An arm that lays hose on a reel swings 11 degrees each way beneath a fixed steel plate, and this piece is its pivot. With the plate's underside as datum, the arm's top face must hang 17.8 mm below. The arm is 9.5 mm thick and has a laser-cut hole of 16.5 mm. An M8 bolt passes through plate and pivot, with a 24 mm washer underneath, and must be fully tightened without clamping the arm. The arm presses upward with about 60 N and sideways with up to 100 N. Water drips in and greasing can't be relied on. The reel's maker needs 100 a year.

The bolt has to be tight while the arm stays free, so the bush carries the clamping force itself. I turn it from brass C360, which runs against steel without grease and doesn't rust.

A 30 mm shoulder, 17.8 mm long, sets the arm's height and takes its upward push. Below it a 16 mm pin fills the arm's hole with 0.5 mm of play, enough for a laser-cut hole that is later coated. The pin is 10.3 mm long, so the washer stops 0.8 mm short of the arm.

Pressure on the pin is low: 100 N / (16 × 9.5) = 0.7 MPa. The bore is 8.2 mm, close on the M8 bolt, because play there lets the bush sit off the bolt's axis, here by up to 0.22 mm, since an M8 bolt's thread may measure only 7.76 mm across. Once the bolt is tight, the bush can't shift, so the arm's play stays at 0.5 mm. The shoulder's outer edge at the arm and the pin's at the washer have 0.5 mm chamfers; the other edges are only deburred. All steps are turned from one end of the bar, so shoulder, pin and bore share an axis.

CAD program (CadQuery, mm):

```python
"""Pivot bush, drawn upside down: z = 0 is the face on the plate's underside, and z points down toward the washer."""

import math
import cadquery as cq

T6 = 6.35
T10 = 9.53
SLEEVE_BORE = {8: 8.2, 10: 10.2}  # by bolt
CHAMFER = 0.5
PITCH = 9.525
PINION_N = 15
REEL_N = 34
REEL_LINKS = 120


def pitch_radius(teeth):
    return PITCH / 2 / math.sin(math.pi / teeth)


def chain_layout(teeth, links):
    """Distance from wheel to pinion."""
    centres = links * PITCH / 2
    for _ in range(20):
        slant = math.asin((pitch_radius(teeth) - pitch_radius(PINION_N)) / centres)
        run = (links - teeth * (0.5 + slant / math.pi) - PINION_N * (0.5 - slant / math.pi)) / 2
        centres = run * PITCH / math.cos(slant)
    return centres


REEL_CENTRES = chain_layout(REEL_N, REEL_LINKS)
REEL_Z = 655
COUNTER_Z = REEL_Z + REEL_CENTRES
REEL_BOX = dict(width=63, half=40, below=40, above=57, offset=30, neck=55, motor_d=77, motor_l=120, shaft=14)  # size 30, 20:1
HEAD_TOP = COUNTER_Z - REEL_BOX["below"]
HEAD_BOTTOM = HEAD_TOP - T6
GUIDE_Z = 1040
PIVOT_D, PIVOT_PIN_D, PIVOT_PLAY = 30, 16, 0.8
PIVOT_L = HEAD_BOTTOM - GUIDE_Z - T10 / 2

d = PIVOT_D
length = PIVOT_L
pin_d = PIVOT_PIN_D
pin_l = T10 + PIVOT_PLAY
bore = SLEEVE_BORE[8]

c = CHAMFER
bush = (
    cq.Workplane("XY")
    .circle(d / 2)
    .extrude(length)
    .faces(">Z")
    .edges()
    .chamfer(c)
    .faces(">Z")
    .workplane()
    .circle(pin_d / 2)
    .extrude(pin_l)
    .faces(">Z")
    .edges()
    .chamfer(c)
    .faces(">Z")
    .workplane()
    .hole(bore)
)

result = bush
```
